This conductor carries 895 A rms from a clamped chip stack up to a busbar; a power module has two, making 40,000 a year. With x and y in mm from the stack's axis and z from the mounting face, 16 kN squeezes it between a 38 mm copper face at z = 21.4 and a 37.5 mm insulator at z = 24.35; it then rises past an earthed clamp plate, 41 mm square with ears of 4.75 mm radius round its screws at x, y = ±18, through a 27.5 × 3.6 mm lid slot centred at y = 24. Lid and loose M10 nut go on from above after clamping, the nut's top at z = 48.6 on the axis, and the busbar then bolts at 12 Nm to a face at z = 52 ± 0.5; on one of the two, a 0.2 mm² control lead joins at the −x side, between 6.5 mm screw sleeves at x, y = ±18.

A strap bent to its final shape beforehand would block the lid and the nut. I therefore use soft copper, 3 mm thick, which stands upright until both are in and is then folded over. At 40,000 a year a progressive die pays, and nickel plating follows.

The 38 mm round foot covers the pressed copper face. Its underside is lapped flat, leaving 2.95 mm. The 25 mm wide strap rises 2 mm clear of the earthed plate.

Notches narrow the strap to 18 mm, so it bends there. The neck carries 895 / (18 × 3) = 16.6 A/mm², which is dense, but it is short and cooled through both ends. The bolt hole is 10.5 mm wide and 13 mm long, so an M10 bolt still enters if the fold lands 1.5 mm out either way. Folded, the strap lies 0.4 mm above the nut, and tightening pulls the nut up against it.

A tag reaching 4 mm beyond the foot, with a 1.2 mm eye, keeps the control lead's solder off the clamped face.

The model, in OpenSCAD:

```openscad
// DC terminal.

$fn = 180;
eps = 0.01;

BASE_T = 10;
STRAP_T = 3;
STRAP_W = 25;
TIP_R = 2;
BEND_R = 3;
TOP_Z = 52;
SEAT_Z = TOP_Z - STRAP_T;
DC_RISER = 22.5;
DC_TIP = 13.5;
DC_HOLE = [13, 10.5];
FOLD_R = 1;  // folded tight at its neck
NECK_W = 18;
NOTCH_RUN = 1;
NOTCH_R = 2.2;
SHOULDER_R = 1.2;
PAD_LAP = 0.05;  // lapped off each face of a strap that carries current or heat in a stack
TAG_X = -23;  // solder tag on the foot, for the control lead
TAG_W = 5;
EYE_X = -21;
EYE_D = 1.2;
CERAMIC_T = 1.5;
CHIP_T = 0.4;
CONTACT_D = 38;
DISC_T = 1;
FOIL_T = 0.3;
PIECE_H = 4;
BAR_Z = BASE_T + CERAMIC_T;
LOWER_Z = BAR_Z + STRAP_T - 2 * PAD_LAP;
CHIP_Z = LOWER_Z + DISC_T + FOIL_T;
GATE_Z = CHIP_Z + CHIP_T;
PIECE_Z = GATE_Z + FOIL_T + DISC_T;
PAD_Z = PIECE_Z + PIECE_H;

back = DC_RISER + STRAP_T;
heel = DC_RISER - BEND_R;
under = PAD_Z - PAD_LAP;
notch_y = DC_RISER - FOLD_R - NOTCH_RUN;
notch_z = SEAT_Z - FOLD_R - NOTCH_RUN;

// Points along an arc, from one angle to another.
function arc(centre, radius, from, to, steps = 24) =
    [for (i = [0:steps])
        let (a = from + (to - from) * i / steps)
        centre + radius * [cos(a), sin(a)]];

// The round foot, with its solder tag and its strap out to y = reach.
module dc_foot(reach) {
    offset(r = -TIP_R) offset(delta = TIP_R) {
        circle(d = CONTACT_D);
        translate([-STRAP_W / 2, 0]) square([STRAP_W, reach]);
        hull() {
            for (y = [-1, 1])
                translate([TAG_X + TIP_R, y * (TAG_W / 2 - TIP_R)]) circle(TIP_R);
            translate([-1, -TAG_W / 2]) square([1, TAG_W]);
        }
    }
}

// The strap from the side, y across and height above its underside up.
module strap_profile() {
    rise = TOP_Z - under;
    seat = rise - STRAP_T;
    outer_bend = BEND_R + STRAP_T;
    outer_fold = FOLD_R + STRAP_T;
    polygon(concat(
        [[0, 0]],
        arc([back - outer_bend, outer_bend], outer_bend, -90, 0),
        arc([back - outer_fold, rise - outer_fold], outer_fold, 0, 90),
        [[-DC_TIP, rise], [-DC_TIP, seat]],
        arc([DC_RISER - FOLD_R, seat - FOLD_R], FOLD_R, 90, 0),
        arc([DC_RISER - BEND_R, STRAP_T + BEND_R], BEND_R, 0, -90),
        [[0, STRAP_T]]
    ));
}

// The strap from above, with its tip rounded.
module strap_plan() {
    hull() {
        for (x = [-1, 1])
            translate([x * (STRAP_W / 2 - TIP_R), TIP_R - DC_TIP]) circle(TIP_R);
        translate([-STRAP_W / 2, 0]) square([STRAP_W, back + 1]);
    }
}

// One side of the neck, rounded at its root and over the shoulder.
module notch_profile() {
    polygon(concat(
        arc([NECK_W / 2 + NOTCH_R, NOTCH_R], NOTCH_R, 180, 270),
        arc([STRAP_W / 2 - SHOULDER_R, -SHOULDER_R], SHOULDER_R, 90, 0),
        [[STRAP_W, -SHOULDER_R], [STRAP_W, STRAP_W], [NECK_W / 2, STRAP_W]]
    ));
}

// The notch runs round the fold, from the top of the strap into the riser.
module notch() {
    intersection() {
        translate([0, notch_y, notch_z - STRAP_W])
            linear_extrude(2 * STRAP_W) notch_profile();
        translate([0, notch_y + STRAP_W, notch_z])
            rotate([90, 0, 0]) linear_extrude(2 * STRAP_W) notch_profile();
    }
}

module strap() {
    difference() {
        intersection() {
            translate([-STRAP_W / 2 - 1, 0, under])
                rotate([90, 0, 90]) linear_extrude(STRAP_W + 2) strap_profile();
            translate([0, 0, under - 1])
                linear_extrude(TOP_Z - under + 2) strap_plan();
        }
        for (side = [0, 1]) mirror([side, 0, 0]) notch();
        translate([0, 0, SEAT_Z - eps])
            linear_extrude(STRAP_T + 2 * eps)
                hull()
                    for (y = [-1, 1])
                        translate([0, y * (DC_HOLE[0] - DC_HOLE[1]) / 2]) circle(d = DC_HOLE[1]);
    }
}

// The foot's eye is drilled, and its underside lapped flat.
difference() {
    union() {
        strap();
        translate([0, 0, under]) linear_extrude(STRAP_T) dc_foot(heel);
    }
    translate([EYE_X, 0, under - 1]) cylinder(d = EYE_D, h = STRAP_T + 2);
    translate([-CONTACT_D, -CONTACT_D, PAD_Z - STRAP_T])
        cube([2 * CONTACT_D, 2 * CONTACT_D, STRAP_T]);
}
```
